A nightlight's dome turns with an internal ring gear. This piece joins the two and runs on a round carrier beneath. The lamp's light should pass through it. Datum: the carrier's top face and axis.

- Carrier: 71 mm across, its edge reaching down to −2.9. It turns at a different speed.
- Ring gear: body 56.6 mm across with its lower end at 0.4; flange 66.4 mm across with its underside at 4.4. Four 2.5 mm pegs at radius 31 reach down to 1.4, the first at 15°. It must stay concentric with the carrier.
- Dome: 19 g, lies loose at 5.2, inside diameter 74.7 mm below that. Four dogs, 4 mm wide and 1.2 mm deep with 45° flanks, the first at 63°, must turn it, yet ride up if a hand stops it.
- Torque up to 186 N mm if the dome is held and pressed down, 14 rpm, no grease.
- Quantity: 50,000 a year.

Light has to pass and the shape is a thin ring with many seats, so it is moulded in clear PC.

The outer wall is 1.2 mm thick and 74 mm across. It reaches down round the carrier with 0.3 mm of clearance a side, and a narrow face inside it rests on the carrier's top. Only that strip rubs under the dome's weight.

A 1.4 mm web runs inward to a 56.8 mm bore, which centres the ring gear. The pegs only pass on torque, 186/31 = 6 N in all, so their holes are 2.9 mm. That clearance avoids a fight with the bore over the centre and leaves the PC unstrained. Bosses round the holes carry the gear's flange at 4.4.

The wall's top edge is the dome's seat. Its four notches follow the dogs' 45° flanks with 0.3 mm to spare, so the dogs drive the dome but can climb out.

The model, in CadQuery:

```python
"""Ring frame. Runs on the carrier's rim; carries the ring gear inside and the dome outside.

The carrier's top face, from which the brief counts heights, lies at z = 11.2 here."""

import math
import cadquery as cq

DRAFT = 0.6  # degrees, on bosses, bores and other deep faces


def lean(height, draft=DRAFT):
    return abs(height) * math.tan(math.radians(draft))


END_PLAY = 0.1
DISC_Z = 9.6
DISC_TOP = 11.2
HIGH_TEETH_Z = 15.6
MESH_Z = 11.6
CARRIER_R = 35.5
CARRIER_ANGLE = -109
RING_R = 28.3
RING_PEGS = (31, 15, 360, 4)  # radius, first angle, span, count
RING_PEG_HOLE = 2.9  # ISO 273 medium: the frame's bore centres the ring gear, and the pegs only turn the frame
FRAME_R = 37
SHOULDER_Z = 16.4
BAND_Z = 14.6
LOBES = 4
DOME_ANGLE = -46
DOG_W, DOG_H = 4, 1.2  # four dogs turn it; held by a hand, it rides up their 45 degree flanks


def section(points):
    """A solid of revolution about the z axis, from radii and heights."""
    return cq.Workplane("XZ").polyline(points).close().revolve(360, (0, 0, 0), (0, 1, 0))


def dog(grow, inner, outer):
    """One of the dome's dogs between two radii, or its notch, larger by grow; it lies on +y."""
    top, depth = DOG_W / 2 + grow, DOG_H + grow
    return (
        cq.Workplane("XZ", origin=(0, inner, 0))
        .polyline([(-top, SHOULDER_Z), (depth - top, SHOULDER_Z - depth), (top - depth, SHOULDER_Z - depth), (top, SHOULDER_Z)])
        .close()
        .extrude(inner - outer)
    )


runs, web, skirt = DISC_TOP + END_PLAY / 2, MESH_Z + 1.4, DISC_Z - 0.4
inner, journal = RING_R + 0.1, CARRIER_R + 0.3
frame = section([(inner, MESH_Z), (journal - 1.5, MESH_Z), (journal - 1.5, runs), (journal, runs), (journal, skirt), (FRAME_R - lean(5), skirt),
                 (FRAME_R, BAND_Z - 1), (FRAME_R, SHOULDER_Z - 0.15), (FRAME_R - 0.15, SHOULDER_Z),
                 (journal + lean(4), SHOULDER_Z), (journal, web), (inner, web)])

bosses = (
    cq.Workplane("XY", origin=(0, 0, web))
    .polarArray(*RING_PEGS)
    .circle(RING_PEG_HOLE / 2 + 1)
    .extrude(HIGH_TEETH_Z - web, taper=1)
)
frame = frame.union(bosses)

# a clearance fit, which leaves the PC unstrained; a cover over the gear keeps the pegs in
hole_r, relief_r, relief_top = RING_PEG_HOLE / 2, RING_PEG_HOLE / 2 + 0.2, web - 0.3
peg_hole = section([(0, MESH_Z), (relief_r, MESH_Z), (relief_r - lean(relief_top - MESH_Z, 5), relief_top), (hole_r, relief_top),
                    (hole_r, HIGH_TEETH_Z - 0.3), (hole_r + 0.3, HIGH_TEETH_Z), (0, HIGH_TEETH_Z)]).val()
frame = frame.cut(cq.Workplane("XY").polarArray(*RING_PEGS).eachpoint(lambda loc: peg_hole.moved(loc)))

notch = dog(0.3, CARRIER_R - 1, FRAME_R + 1)
for k in range(LOBES):
    frame = frame.cut(notch.rotate((0, 0, 0), (0, 0, 1), DOME_ANGLE - CARRIER_ANGLE + 360 * k / LOBES - 90))

result = frame
```
